- Joins the upper-arm tube of a robot to a cast joint housing, one at each end of the tube; 2 a year.
- Datum: the housing's flat face.
- Housing side: a centring bore 88 mm wide and 3.5 deep, ten M4 threads on a 101 mm circle (first at 18°), and a 3 mm pin at 0°, radius 50.5, that stands out 3.5 mm.
- Tube side: the tube's mouth stands 6 mm off the datum. It is 86 outside and bored to 80.6 for 21 mm. A 3 mm pin crosses its wall at 0°, 16.5 mm from the mouth, and reaches inward to radius 35.
- The two joint axes must come out parallel.
- Power and data leads run through the middle.
- Up to 150 N m, bending or twisting.
- Must come off the housing with the tube in place.

I turn it from 6061-T6: a rim for screws, a short spigot toward the housing and a long plug that is glued into the tube. Glue suits a thin tube, which has no depth for threads.

The plug is 80.4 mm across, which leaves 0.1 mm of glue all round, and 20 long. At 150 N m the glue is sheared with 150,000 / (π x 40.2² x 20) = 1.5 MPa. The bore of 75 lets the leads through and leaves a wall of 2.7.

The rim is 113 across and 6 thick. Ten M4 screws share the bending, at most 4 x 150 / (10 x 0.101) = 594 N each, and their heads stay clear of the tube, so the joint can be undone.

For parallel axes, a hole for the housing's pin and a notch for the tube's pin lie on one line. The notch is open and 6 deep, so it slides over the pin with 1 mm to spare and the rim stops the plug.

CAD program (build123d, mm):

```python
"""Tube flange."""

import math
from types import SimpleNamespace as Sizes
from build123d import *

CLEAR = {2: 2.4, 2.5: 2.9, 3: 3.4, 4: 4.5, 5: 5.5, 6: 6.6, 8: 9}
BOARD_T = 1.6
FIT = 0.05
LARGE = Sizes(
    name="Large", d=118, port_d=112, port_z=62, port=73.85, blend=30, parting=95, slant=24, lid_top=122, lid_slant=10, lid_wall=2.5, lid_r=5,
    socket=100, band=12, collar=109, flat_ring=4.5, radial_at=7, radial_m=4, radial_l=12, radial_n=8, pocket_d=50, pocket_z=72, pocket_x=48,
    frame=25, seat=19, flange_d=110, flange_t=9, flange_pcd=102, gear_m=4, gear_n=12, flange_l=16, body_d=90, body_l=27.5, out_d=76, out_pcd=57, out_l=10,
    shaft_d=35, shaft_bore=29, in_d=42, in_end=52.5, in_pcd=35.5, in_m=3, in_l=8,
    motor_d=85, motor_gap=63, rotor_bore=51, stack=16, overhang=4.5, rim=2.2, shelf=68, room=110,
    cup=42, journal=50, collar_d=60, collar_h=6.6, disc_t=1.5, star_ring=(29.4, 27.3, 25.9), star_pad=4, star_root=5.4, star_r=4.5, tip_r=46, clip_t=2, groove=47, clip_w=5, ring_bore=48, ring_d=60,
    wave_d=60, wave_t=0.7, wave_h=1.4, waves=4, pin_r=48.5, pin_d=6, pin_l=20, pin_head=11, solenoid=(12, 20), posts=(45, 135, 225, 315), post_r=50, post=20, plate_d=108,
    tube=(20, 14), tube_mouth=16, tube_thread=(18, 1), tube_relief=(16.5, 1.6), bearing_od=27, board_bore=19, terminal=3.5, wire=2.4, phase=2, riser=50)
SMALL = Sizes(
    name="Small", d=77, port_d=73, port_z=44.65, port=50, blend=18, parting=78, slant=15, lid_top=100, lid_slant=6, lid_wall=2, lid_r=4,
    socket=64, band=9, collar=70, flat_ring=3, radial_at=5, radial_m=3, radial_l=8, radial_n=6, pocket_d=34, pocket_z=52, pocket_x=31,
    frame=14, seat=17, flange_d=70, flange_t=7, flange_pcd=64, gear_m=3, gear_n=8, flange_l=12, body_d=54, body_l=26, out_d=45, out_pcd=34, out_l=8,
    shaft_d=18, shaft_bore=14, in_d=22, in_end=49.5, in_pcd=17.5, in_m=2, in_l=6,
    motor_d=50, motor_gap=35, rotor_bore=26, stack=8, overhang=4, rim=1.6, shelf=57, room=71,
    cup=21.8, journal=25, collar_d=35, collar_h=5.3, disc_t=1, star_ring=(15.4, 14.6, 13.1), star_pad=7, star_root=3.4, star_r=3, tip_r=27, clip_t=1.2, groove=23.9, clip_w=3, ring_bore=24, ring_d=34,
    wave_d=35, wave_t=0.4, wave_h=1.2, waves=3, pin_r=30, pin_d=4, pin_l=14, pin_head=10, solenoid=(10, 19), posts=(60, 180, 300), post_r=31, post=15, plate_d=69.6,
    tube=(12, 8), tube_mouth=9.8, tube_thread=(11, 0.75), tube_relief=(9.9, 1.3), bearing_od=18, board_bore=10, terminal=2.54, wire=1.9, phase=1.4, riser=31)
OUT_FACE = -2
PLATE_T = 2
RING_H = 3
BRAKE_CLEAR = 0.8
BOARD_POST = 8
LID_POST = 6
PIN_HEAD_H = 3
SPRING_POCKET = 4
SPRING_FITTED = 8
SLIP = 0.02
RING_LIFT = 2
TUBE_SLOT = (2, 1.5)
for s in (LARGE, SMALL):
    s.disc = s.shelf + s.collar_h + s.wave_h
    s.plate = s.shelf + s.post
    s.ring = s.plate - 1 - RING_H
    s.board = s.plate + PLATE_T + BOARD_POST
    s.top = s.board + BOARD_T
    s.lid_seat = s.top + LID_POST
    s.pin_top = s.disc - BRAKE_CLEAR
    s.spring = s.pin_top - PIN_HEAD_H - s.pin_l - SPRING_FITTED
    s.pin_bore = s.shelf - s.spring - (SPRING_FITTED - 1) * (s.pin_d > SPRING_POCKET)
    s.out_ring = s.plate + PLATE_T + RING_LIFT
    s.tube_top = s.out_ring + RING_H + TUBE_SLOT[1]
    s.out_sink = s.band + OUT_FACE - (4.6 if s is LARGE else 3)
TUBE_BORE = 80
TUBE_FLANGE = (113, 6)
TUBE_SPIGOT = (88, 3)
TUBE_PCD = 101
TUBE_N = 10
PLUG_L, BORED_OUT, GLUE_GAP, TUBE_PLUG_BORE = 20, 0.6, 0.2, 75
LINK_PIN, LINK_PIN_OUT = (3, 8), 3.5  # pins clock each plug to its tube and each flange to its joint, so that the axes are parallel
PIN_NOTCH = (3.1, 6)
DOWN = (Align.CENTER, Align.CENTER, Align.MAX)
FLIP = Rot(180, 0, 0)


def polar(r, angle):
    return r * math.cos(math.radians(angle)), r * math.sin(math.radians(angle))


def circle_of(pcd, count, start=None):
    """Even places on a circle; the first lies half a step from the x axis."""
    return [polar(pcd / 2, (180 / count if start is None else start) + k * 360 / count) for k in range(count)]


def on(z, points, turn=Location()):
    return [Pos(x, y, z) * turn for x, y in points]


def outline(points, plane=Plane.XY):
    with BuildSketch(plane) as sketch:
        with BuildLine():
            Polyline(*points, close=True)
        make_face()
    return sketch.sketch


def turned(points):
    """Revolves a profile of (radius, z) about the z axis."""
    revolve(outline(points, Plane.XZ), Axis.Z)


def drill(places, d, depth):
    with Locations(*places):
        Cylinder(d / 2, depth, align=DOWN, mode=Mode.SUBTRACT)


def eased(points, *breaks):
    """A profile with chamfers: each break is (index of the corner, size)."""
    sizes, out = {k % len(points): c for k, c in breaks}, []
    for k, p in enumerate(points):
        near = (points[k - 1], points[(k + 1) % len(points)])
        out += [tuple(a + (b - a) * sizes[k] / math.dist(p, q) for a, b in zip(p, q)) for q in near] if k in sizes else [p]
    return out


FLANGE_PIN = Pos(TUBE_PCD / 2, 0)
CABLE_NOTCH = 11
READER_NOTCH = (7, 16)


def plug_d(bore):
    return bore + BORED_OUT - GLUE_GAP


def pin_notch(end):
    """In the rim of a plug that ends at that place."""
    with Locations(end):
        Box(LARGE.d / 2, *PIN_NOTCH, align=(Align.MIN, Align.CENTER, Align.MAX), mode=Mode.SUBTRACT)


def tube_flange_profile():
    spigot, plug, (rim, thick), top = TUBE_SPIGOT[0] / 2 - FIT, plug_d(TUBE_BORE) / 2, TUBE_FLANGE, TUBE_FLANGE[1] + PLUG_L
    return eased([(TUBE_PLUG_BORE / 2, -TUBE_SPIGOT[1]), (spigot, -TUBE_SPIGOT[1]), (spigot, 0), (rim / 2, 0), (rim / 2, thick), (plug, thick), (plug, top), (TUBE_PLUG_BORE / 2, top)], (1, 0.5), (6, 0.5))


FLANGE_SCREWS = on(TUBE_FLANGE[1], circle_of(TUBE_PCD, TUBE_N))
for s in (LARGE, SMALL):
    s.notch_mouth, s.centre_mouth = s.plate_d / 2 - CABLE_NOTCH - 1.2, s.ring_d / 2 + 1
    s.reader_mouth, s.brake_socket = s.plate_d / 2 - READER_NOTCH[0] - 1.2, s.pin_r - s.solenoid[0] / 2 - 6.5

with BuildPart() as flange:
    turned(tube_flange_profile())
    drill(FLANGE_SCREWS, CLEAR[4], TUBE_FLANGE[1])
    drill([FLANGE_PIN * FLIP], LINK_PIN[0] + SLIP, LINK_PIN_OUT + 0.5)
    pin_notch(Pos(0, 0, TUBE_FLANGE[1] + PLUG_L))

result = flange.part
```
